Each end of a gripper's two cylinders needs a cover that holds in air at 0.7 MPa and guides a 12 mm rod; that makes 8,000 a year. From its inner face, the 25 mm cylinder runs to 15.6, widens in a 20° cone to 26 mm, and a circlip stops the cover at 19.5, while air arrives in a ring groove that reaches 4.3 mm past the inner face. It has to house a bush 12 x 14 x 10, a rod seal 12 x 18 x 3.5, a 22 x 1.5 O-ring against the cylinder, and a soft stop ring 18.8 across and 3 thick with a 19.8 mm bead, which stands 1 mm proud; the air or the stopping piston pushes it outward with 264 N, and the rod sideways with up to 247 N.

Everything here is round and must share one axis with the cylinder, so the cover is turned from 6061-T6 bar and anodised.

A 24.97 pilot centres it. The 25.8 flange stays 0.25 off the cylinder's cone, so air pushes the cover onto its circlip and the cone only stops it from sliding inward. The first 4.5 mm is reduced to 22, which leaves a 1.5 mm ring for the incoming air.

From inside to outside come the stop ring's recess, 2 deep with a groove for its bead, then the bush seat, 14 across and 10 long, and a closed groove for the rod seal. A 1.5 mm wall with a 13.4 hole keeps that seal in. The O-ring groove, centred at 8, lies in the pilot, well inside the cone.

The model, in CadQuery:

```python
"""Rod cover."""

import math
import cadquery as cq

BORE = 25
JAW_TRAVEL = 20  # each jaw
ROD_D = 12
RUNNING = 0.03  # comes off every shaft that runs or slides in a bush or bore
LEAD = 0.3  # lead-in on bores and spigots
SEAL_LEAD_ANGLE = 20  # lead-in where a seal goes in, ISO 3601-2
BODY_L = 82
COVER_SEAT_D, COVER_SEAT_DEPTH = 26, 5.5  # one cone leads from it into the cylinder and stops the cover; gauged to 0.05 in depth
COVER_CLIP_EDGE = 1.8
CLIP_T = 1.2
BUSH_L = 10
BUSH_WALL = 1
PISTON_L = 9
CORD_DEPTH = 1.2
CORD_SLOT = 2
HOLDER_L = 6
COVER_FLANGE_D, COVER_FLOAT = 25.8, 0.25  # air holds the cover on its circlip, this far off the cone; gauged to 0.05
COVER_NOSE_D, COVER_NOSE_L, COVER_RING_AT = 22, 4.5, 8
COVER_LAND_D = 12.4
BUMPER_D = 19
BUMPER_T = 3
BUMPER_SUNK = 2
BEAD_GROOVE = 20
BEAD_SLOT = 1
ROD_SEAL_D = 18
ROD_SEAL_ROOM = 3.8
COVER_MOUTH_D, COVER_MOUTH_L = 13.4, 1.5  # the wall behind the rod seal
END = BODY_L / 2
STACK_L = PISTON_L + HOLDER_L
STOP_X = (STACK_L + JAW_TRAVEL) / 2
COVER_X = STOP_X + BUMPER_T - BUMPER_SUNK
COVER_L = END - COVER_CLIP_EDGE - CLIP_T - COVER_X
COVER_PILOT_D = BORE - RUNNING
CONE_RUN = 0.5 / math.tan(math.radians(SEAL_LEAD_ANGLE))  # length of a seal's lead-in for each millimetre of diameter
BORE_MOUTH_X = END - COVER_SEAT_DEPTH - (COVER_SEAT_D - BORE) * CONE_RUN
COVER_PILOT_END, COVER_FLANGE_AT = [BORE_MOUTH_X + (d - BORE) * CONE_RUN + COVER_FLOAT - COVER_X for d in (COVER_PILOT_D, COVER_FLANGE_D)]
MOUTH_AT = COVER_L - COVER_MOUTH_L
ROD_SEAL_AT = MOUTH_AT - ROD_SEAL_ROOM


def turned(*corners):
    """A solid of revolution about z, from the corners (diameter, z) of its half section."""
    return cq.Workplane("XZ").polyline([(d / 2, z) for d, z in corners]).close().revolve(360, (0, 0), (0, 1))


def rims(part, *places):
    """The circular edges at those places (diameter, z)."""
    return part.edges("%CIRCLE").filter(
        lambda e: any(abs(2 * e.radius() - d) < 1e-3 and abs(e.Center().z - z) < 1e-3 for d, z in places))


bush_d = ROD_D + 2 * BUSH_WALL
cover = turned((0, 0), (COVER_NOSE_D, 0), (COVER_NOSE_D, COVER_NOSE_L), (COVER_PILOT_D, COVER_NOSE_L), (COVER_PILOT_D, COVER_PILOT_END),
               (COVER_FLANGE_D, COVER_FLANGE_AT), (COVER_FLANGE_D, COVER_L), (0, COVER_L))
# Bumper recess, bush seat, land and mouth
cover = cover.cut(
    turned((0, 0), (BUMPER_D, 0), (BUMPER_D, BUMPER_SUNK), (bush_d, BUMPER_SUNK), (bush_d, BUMPER_SUNK + BUSH_L), (COVER_LAND_D, BUMPER_SUNK + BUSH_L),
           (COVER_LAND_D, MOUTH_AT), (COVER_MOUTH_D, MOUTH_AT), (COVER_MOUTH_D, COVER_L), (0, COVER_L)))
cover = rims(cover, (COVER_PILOT_D, COVER_NOSE_L), (COVER_NOSE_D, 0), (BUMPER_D, 0), (bush_d, BUMPER_SUNK),
             (COVER_MOUTH_D, COVER_L)).chamfer(LEAD)
# Grooves for the O-ring, the rod seal and the bumper's bead
grooves = (
    cq.Workplane("XZ")
    .moveTo(BORE / 2 - CORD_DEPTH, COVER_RING_AT).rect(CORD_SLOT, CORD_SLOT, centered=(False, True))
    .moveTo(0, ROD_SEAL_AT).rect(ROD_SEAL_D / 2, ROD_SEAL_ROOM, centered=False)
    .moveTo(0, BUMPER_SUNK - BEAD_SLOT).rect(BEAD_GROOVE / 2, BEAD_SLOT, centered=False)
    .revolve(360, (0, 0), (0, 1))
)

result = cover.cut(grooves)
```
